Where a drone's leg meets its skid, two identical parts close round both tubes, one from each side. Skid and leg are carbon tubes of 20 mm. From the crossing of their axes, the skid runs through along x, and the leg leaves square to it along y, its end resting on the skid at y = 10. A foam sleeve on the skid starts at x = 20. The leg leans 22 degrees from the vertical. If the full aircraft of 35.5 kg lands on one skid, each leg passes on 174 N. The joint must stop the leg from lifting off, sliding or twisting, through mud, water and pesticide, and come apart with a screwdriver. With four joints an aircraft, 1,600 are needed a year.

The leg stands directly on the skid, so most of a landing load goes from tube to tube, and this part carries the sideways share, about 65 N, and holds them together. That suits PA6-GF30, which does not corrode. One open-and-shut mould makes every piece, because the second half is the first one turned over.

Each half has two troughs of 10 mm radius with a wall of about 3 mm, one 34 mm long on the skid and one reaching 40 mm up the leg. The skid trough ends at x = 17, short of the foam. The halves stop 1 mm apart, so the screws squeeze the tubes and not each other.

Two screws sit in the corners between the tubes, at (±15, 15), where one pair serves both. One boss is low, 4.5 mm, with a clearance hole and a seat for the head. The other is 12 mm high with a plain pilot hole, in which a 3.5 mm tapping screw cuts about 11 mm of thread. A web ties bosses and troughs together.

The part in FreeCAD (millimetres):

```python
"""Tee half."""

import math

import FreeCAD as App
import Part
from FreeCAD import Vector

DRAFT = 1  # moulded faces
GEAR_D = 20
TEE_WALL, TEE_L, TEE_H, TEE_GAP, TEE_SCREWS, TEE_BOSS_H, TEE_PILOT_H = 3, 34, 40, 1, [(15, 15), (-15, 15)], 4.5, 12
X, Y, Z = Vector(1, 0, 0), Vector(0, 1, 0), Vector(0, 0, 1)


def turned(profile):
    """A body of revolution about x from (radius, length) corners."""
    points = [Vector(z, r, 0) for r, z in profile]
    return Part.Face(Part.makePolygon(points + points[:1])).revolve(Vector(), X, 360)


def rising(plan, height, angle=DRAFT):
    """A convex plan, counterclockwise at z = 0, drawn up by that height with draft."""
    low = [Vector(x, y, 0) for x, y in plan]
    inset = height * math.tan(math.radians(angle))
    # inward normal of the side that starts at each corner
    normals = [Z.cross(low[(i + 1) % len(low)] - p).normalize() for i, p in enumerate(low)]
    high = []
    for i, p in enumerate(low):
        a, b = normals[i - 1], normals[i]
        high.append(p + (a + b) * (inset / (1 + a.dot(b))) + Z * height)
    loops = [low, high]
    for i in range(len(low)):
        loops.append([low[i - 1], low[i], high[i], high[i - 1]])
    faces = [Part.Face(Part.makePolygon(loop + loop[:1])) for loop in loops]
    return Part.Solid(Part.Shell(faces))


def make_tee_half():
    """The skid lies along x and the leg along y; two of these meet at z = 0."""
    r = GEAR_D / 2 + TEE_WALL
    web = [(side * x, y) for side in (1, -1) for x, y in ((TEE_L / 2 - 1, 0), (TEE_SCREWS[0][0] + 3, TEE_SCREWS[0][1] + 2), (r - 1, TEE_H - 3))[::side]]
    skid = turned(((0, -TEE_L / 2), (r - 1, -TEE_L / 2), (r, 1.5 - TEE_L / 2), (r, TEE_L / 2 - 1.5), (r - 1, TEE_L / 2), (0, TEE_L / 2)))
    leg = turned(((0, 0), (r - 0.2, 0), (r - 0.2, TEE_H - 1.5), (r - 1.2, TEE_H), (0, TEE_H))).rotated(Vector(), Z, 90)
    bosses = [Part.makeCone(4.2, 3.9, height, Vector(*at, 0)) for at, height in zip(TEE_SCREWS, (TEE_BOSS_H, TEE_PILOT_H))]
    part = skid.multiFuse([leg, rising(web, TEE_WALL + 0.5)] + bosses).removeSplitter()

    part = part.common(Part.makeBox(100, 100, 50, Vector(-50, -40, TEE_GAP / 2)))
    part = part.cut(Part.makeCylinder(GEAR_D / 2, 2 * TEE_L, Vector(-TEE_L, 0, 0), X))
    part = part.cut(Part.makeCylinder(GEAR_D / 2, TEE_H + 1, Vector(), Y))

    part = part.cut(Part.makeCylinder(1.9, 30, Vector(*TEE_SCREWS[0], -15)))
    part = part.cut(Part.makeCone(3.6, 3.9, 10, Vector(*TEE_SCREWS[0], TEE_BOSS_H)))
    # the other half's screw cuts its thread here
    part = part.cut(Part.makeCone(1.42, 1.3, TEE_PILOT_H + 1, Vector(*TEE_SCREWS[1], 0)))
    return part.removeSplitter()


result = make_tee_half()
Part.show(result)
```
